Connects a travelling nut to the crank of a prosthetic finger.

- Nut end: a 2 mm pin, fixed in the nut, across a slit 1.7 mm wide. The slit's floor is 2.5 mm from the pin's axis.
- The nut's screw is M4. Its axis lies 5 mm from the pin's, on the side of the slit's floor, and in a knock the link's end must pass over it behind the nut.
- Crank end: a 2 mm pin that must turn with the link and run in the finger, in a slot 2.2 mm wide.
- Pin centres while pulling: 17.6 mm.
- Load: 580 N of tension at worst.
- If the finger is knocked closed while the nut stands still, the crank pin must be free to come at least 6 mm nearer to the nut's pin.
- The link passes through a rubber wiper, so its faces must be flat and smooth.
- Sweat and grease; 800 a year.

It is a flat tension strap, and the slits leave room for one thickness only, so I cut it from hard-rolled 301 sheet, 1.52 mm thick. Tumbling smooths the edges for the wiper.

At the nut the link has a slot instead of an eye. Under load its end wall pulls on the pin; in a knock the link slides over the pin for 7.1 mm. The slot is 2.2 mm wide, so the pin doesn't bind on a laser-cut edge.

The outline is about 4 mm wide all along, a radius of 2 mm that clears the floor of the nut's slit. Beside the slot 2 × 0.9 × 1.52 = 2.7 mm² remain, so 580 N gives about 210 MPa. Soft stainless would be near yield there; hard 301 is far from it.

The crank hole is reamed to 1.99 mm in a jig. The pin is pressed in and turns in the finger, where it has far more length to bear on than 1.52 mm.

The part in CadQuery (millimetres):

```python
"""Drive link."""

import math
import cadquery as cq


def polar(radius, angle):
    return cq.Vector(radius * math.cos(math.radians(angle)), radius * math.sin(math.radians(angle)))


def heading(v):
    return math.degrees(math.atan2(v.y, v.x))


def belt(centres, radius):
    """The outline that runs anticlockwise round equal wheels."""
    normals = [heading(b - a) - 90 for a, b in zip(centres, centres[1:] + centres[:1])]
    outline = cq.Workplane("XY")
    for k, centre in enumerate(centres):
        turn = (normals[k] - normals[k - 1]) % 360
        start, middle, end = [
            (centre + polar(radius, normals[k - 1] + turn * part)).toTuple()[:2] for part in (0, 0.5, 1)
        ]
        outline = outline.lineTo(*start) if k else outline.moveTo(*start)
        outline = outline.threePointArc(middle, end)
    return outline.close()


SHEET = 1.52
DOWEL = 2
CRANK_SEAT = 1.99
LINK, LINK_EYE = 17.6, 2
LINK_SLOT = polar(7, -1)  # it lets a knock fold the finger; its slant keeps the link off nut and screw

slot_centre = LINK_SLOT * 0.5
slot_half = slot_centre - cq.Vector(0.05, 0)

result = (
    belt([cq.Vector(0, 0), LINK_SLOT, cq.Vector(LINK, 0)], LINK_EYE)
    .moveTo(slot_centre.x, slot_centre.y)
    .slot2D(2 * slot_half.Length + DOWEL + 0.2, DOWEL + 0.2, heading(slot_half))
    .moveTo(LINK, 0)
    .circle(CRANK_SEAT / 2)
    .extrude(SHEET / 2, both=True)
)
```
